The body of a fanless servo motor holds the stator and joins two end shields. Lengths count from the front joint face; x and y from the shaft's axis, seen from the rear.

- Stator: a steel stack 164.3 ±0.06 mm across, from 13 to 104 mm. It must not turn at 75 N m, up to 110 °C.
- Front shield: spigot 168.97 mm across, 12.5 mm long, with an O-ring. It is 180 mm square, and the body is to lie flush with its flats.
- Rear shield: joint face at 146 mm; spigot 161.97 mm across, 7 mm long, with an O-ring.
- Each shield is held by four M8 screws at (-48, 83) and its quarter turns, entering up to 18 mm, and located by a 4 mm dowel at (46, 82), sunk 6 mm.
- Four gearbox screws with 16 mm heads, on a 205 mm circle at 45°, are driven from the rear past the body.
- 6,000 a year.

The outside can be the same over all 146 mm, so I extrude it in 6063-T6, saw it and bore it. In the corners the section falls back to a radius of 88 mm, 6.5 mm clear of the gearbox screws' heads. Each flat has a bead of 7 mm radius for the M8 threads and a shoulder for the dowel.

The stator seat is bored to 164 mm for a shrink fit of 0.3 mm. By 110 °C the aluminium has outgrown the steel by 0.17 mm, so 0.13 mm is left to hold the torque, or 0.05 mm at the loosest. The stack enters from the front and stops on a 1 mm step, where the bore narrows to 162 mm for the rear spigot. The front seat is 169 mm, which leaves 3.5 mm of wall in the corners; round the stack it is 6 mm. The shrink fit stretches the housing by some 0.2 mm round the stack and distorts the spigot seats beside it, where the shields have only 0.03 mm of play. So both seats are first bored 1 mm undersize, and finished to size, true to the stack's bore, once the stack is in and the housing cold. The threads are 21 mm deep, enough for screws that enter 18 mm. Chamfers at both mouths lead the O-rings in.

The model, in CadQuery:

```python
"""Stator housing. z runs to the rear; the front joint face lies at z = 16."""

import math
import cadquery as cq

SIDE = 180
HALF = SIDE / 2
CHANNEL_R = 88
CHANNEL_FILLET = 4
BEAD_R = 7
SHOULDER = 54
SHOULDER_R = 8
BODY_SCREW_AT = (-48, HALF - BEAD_R)
SHOULDER_AT = (SHOULDER - SHOULDER_R, HALF - SHOULDER_R)  # dowels
QUARTERS = (0, 90, 180, 270)
FLANGE_T = 16
HOUSING_END = 162
LEAD_IN = 0.5
FRONT_SPIGOT_D = 169
REAR_SPIGOT_D = 162
DOWEL = (4, 10)
DOWEL_SUNK = 6
SHEET_T = 0.35
SHEETS = 260
STACK_Z = 29
STACK_L = SHEETS * SHEET_T
STACK_END = STACK_Z + STACK_L
STATOR_D = 164
STATOR_LEAD_IN = 1
METRIC = {4: (0.7, 4.5, 7, 3), 5: (0.8, 5.5, 8.5, 4), 6: (1, 6.6, 10, 5), 8: (1.25, 9, 13, 6), 14: (2, 15.5, 21, 12)}
DRILL_POINT = 140
THREAD_DEPTH = {"body": 21, "retainer": 10, "cover": 11, "gland": 9, "clamp": 8, "pinion": 15}


def tan(angle):
    return math.tan(math.radians(angle))


def turned(point, angle):
    c, s = math.cos(math.radians(angle)), math.sin(math.radians(angle))
    return (point[0] * c - point[1] * s, point[0] * s + point[1] * c)


def corners(body, point):
    """The four upright edges of a body that match this point, a quarter turn apart."""
    places = [turned(point, a) for a in QUARTERS]
    return body.edges("|Z").filter(lambda e: any(math.dist((e.Center().x, e.Center().y), p) < 0.01 for p in places))


def round_feature(points):
    """A round feature whose half section runs through points (diameter, z)."""
    return cq.Workplane("XZ").polyline([(d / 2, z) for d, z in points]).close().revolve(360, (0, 0, 0), (0, 1, 0))


def drill_depth(d, thread):
    return thread + 3 * METRIC[d][0]


def drilled(d, depth):
    """A blind hole from z = 0 downward, with the drill's point."""
    return round_feature([(0, 0), (d, 0), (d, -depth), (0, -depth - d / 2 / tan(DRILL_POINT / 2))])


def tapped(d, thread):
    """A blind thread from z = 0 downward, drilled three pitches deeper."""
    hole = drilled(d - METRIC[d][0], drill_depth(d, thread))
    return hole.union(cq.Workplane("XY").circle(d / 2).extrude(-thread))


BODY_SCREWS = [turned(BODY_SCREW_AT, a) for a in QUARTERS]
UPWARD = 180


def body_block():
    bead = BODY_SCREW_AT[0] - BEAD_R
    length = HOUSING_END - FLANGE_T
    base = cq.Workplane("XY", origin=(0, 0, FLANGE_T))
    side = base.moveTo((bead + SHOULDER) / 2, HALF / 2).rect(SHOULDER - bead, HALF).extrude(length)
    body = base.circle(CHANNEL_R).extrude(length)
    for a in QUARTERS:
        body = body.union(side.rotate((0, 0, 0), (0, 0, 1), a))
    body = corners(body, (bead, HALF)).fillet(BEAD_R)
    body = corners(body, (SHOULDER, HALF)).fillet(SHOULDER_R)
    for x in (bead, SHOULDER):
        body = corners(body, (x, math.sqrt(CHANNEL_R**2 - x**2))).fillet(CHANNEL_FILLET)
    return body


HOUSING_BORE = [(FRONT_SPIGOT_D + 2 * LEAD_IN, FLANGE_T), (FRONT_SPIGOT_D, FLANGE_T + 1), (FRONT_SPIGOT_D, STACK_Z), (STATOR_D + 2 * LEAD_IN, STACK_Z), (STATOR_D, STACK_Z + STATOR_LEAD_IN), (STATOR_D, STACK_END),
                (REAR_SPIGOT_D, STACK_END), (REAR_SPIGOT_D, HOUSING_END - 1), (REAR_SPIGOT_D + 2 * LEAD_IN, HOUSING_END)]
DOWEL_SEAT = (DOWEL[0] - 0.02, DOWEL_SUNK + 2)

housing = body_block().cut(round_feature([(0, FLANGE_T), *HOUSING_BORE, (0, HOUSING_END)]))
for z, way in ((FLANGE_T, UPWARD), (HOUSING_END, 0)):
    screw_hole = tapped(8, THREAD_DEPTH["body"]).rotate((0, 0, 0), (1, 0, 0), way)
    for x, y in BODY_SCREWS:
        housing = housing.cut(screw_hole.translate((x, y, z)))
    dowel_hole = drilled(*DOWEL_SEAT).rotate((0, 0, 0), (1, 0, 0), way)
    housing = housing.cut(dowel_hole.translate((*SHOULDER_AT, z)))

result = housing
```
